The last pinion of a servo's gear train turns the output wheel, and it runs on a fixed pin without any separate bush.

- Output wheel: brass, 33 teeth, module 0.5, 20 degrees, shift -0.4, at 11.0 mm centres, face from 26.0 to 30.7 above the servo's underside. Reduction 3 to 1.
- Output torque at a stall: 1.18 N m, either way.
- Pin: 2 mm h6, hardened and ground, greased; about 230 rpm.
- A steel wheel with a 4.5 mm H7 bore, lying from 31.1 to 33.1, drives this part and has to be fixed to it.
- On the same pin another gear ends at 26.2 and bears against this one. A fixed thrust face lies above at 33.5.
- -10 to 50 °C; 100,000 a year.

Since the part is its own bearing, the material has to slide well on hard steel and still carry the heaviest tooth load in the train. Phosphor bronze does both.

A third of 33 teeth is 11. With a shift of +0.4 they aren't undercut, and the centres stay at 11.0 mm. A stall presses 1.18 / 0.00825 = 143 N on the teeth. They start at 26.2, on top of the gear below, and run up to 31.1, so 4.5 mm of face is shared and the root sees about 212 MPa.

The driving wheel lies above the teeth, so the spigot points upward. It is 4.54 mm across, just under the 4.65 mm tooth root, so the hob clears it and the press fit gets the largest diameter it can. It ends at 33.3, 0.2 mm above the wheel and 0.2 mm below the thrust face. The bore is reamed to 2.03 mm after pressing, because the fit closes it slightly.

The part in CadQuery (millimetres):

```python
"""Third pinion."""

import math
import cadquery as cq


class Gear:
    def __init__(self, module, teeth, shift, backlash, z, face):
        self.module, self.teeth, self.shift = module, teeth, shift
        self.backlash, self.z, self.face = backlash, z, face


PRESSURE_ANGLE = 20
WHEEL_3 = Gear(0.4, 36, -0.4, 0.03, 31.1, 2)
PINION_3 = Gear(0.5, 11, 0.4, 0.02, 26.2, 4.9)
PIN_D = 2
GEAR_BORE = PIN_D + 0.03  # reamed after the wheel has been pressed on
SPIGOT_3_D = 4.5
PRESS_3 = 0.04
SPIGOT_PROUD = 0.2
BREAK = 0.1
SPIGOT_3_END = WHEEL_3.z + WHEEL_3.face + SPIGOT_PROUD


def top(gear):
    return gear.z + gear.face


def tip_r(gear):
    return gear.module * (gear.teeth / 2 + 1 + gear.shift)


def root_r(gear):
    return gear.module * (gear.teeth / 2 - 1.25 + gear.shift)


def tooth_gap(gear):
    """One involute gap of a gear, centred on +x and as long as its face."""
    angle, pitch_r = math.radians(PRESSURE_ANGLE), gear.module * gear.teeth / 2
    base_r, root, outer = pitch_r * math.cos(angle), root_r(gear), tip_r(gear) + 0.01
    tooth = gear.module * (math.pi / 2 + 2 * gear.shift * math.tan(angle)) - gear.backlash

    def flank(r, side):
        roll = math.acos(min(base_r / r, 1))
        half = math.pi / gear.teeth - tooth / (2 * pitch_r) - (math.tan(angle) - angle) + (math.tan(roll) - roll)
        return r * math.cos(half), side * r * math.sin(half)

    middle = (base_r + outer) / 2
    return (
        cq.Workplane("XY", origin=(0, 0, gear.z))
        .moveTo(*flank(root, 1))
        .lineTo(*flank(base_r, 1))
        .threePointArc(flank(middle, 1), flank(outer, 1))
        .lineTo(outer + gear.module, 0)
        .lineTo(*flank(outer, -1))
        .threePointArc(flank(middle, -1), flank(base_r, -1))
        .lineTo(*flank(root, -1))
        .close()
        .extrude(gear.face)
    )


gear = PINION_3
bore = GEAR_BORE
spigot_d = SPIGOT_3_D + PRESS_3
spigot_end = SPIGOT_3_END

part = (
    cq.Workplane("XY", origin=(0, 0, gear.z))
    .circle(tip_r(gear))
    .extrude(gear.face)
    .faces(">Z")
    .workplane()
    .circle(spigot_d / 2)
    .extrude(spigot_end - top(gear))
    .faces(">Z")
    .edges()
    .chamfer(BREAK)
)

gap = tooth_gap(gear)
for i in range(gear.teeth):
    part = part.cut(gap.rotate((0, 0, 0), (0, 0, 1), 360 * (i + 0.5) / gear.teeth))

result = (
    part.faces(">Z")
    .workplane()
    .hole(bore)
    .edges("%CIRCLE")
    .filter(lambda e: e.IsClosed() and e.radius() < bore / 2 + 0.01)
    .chamfer(BREAK)
)
```
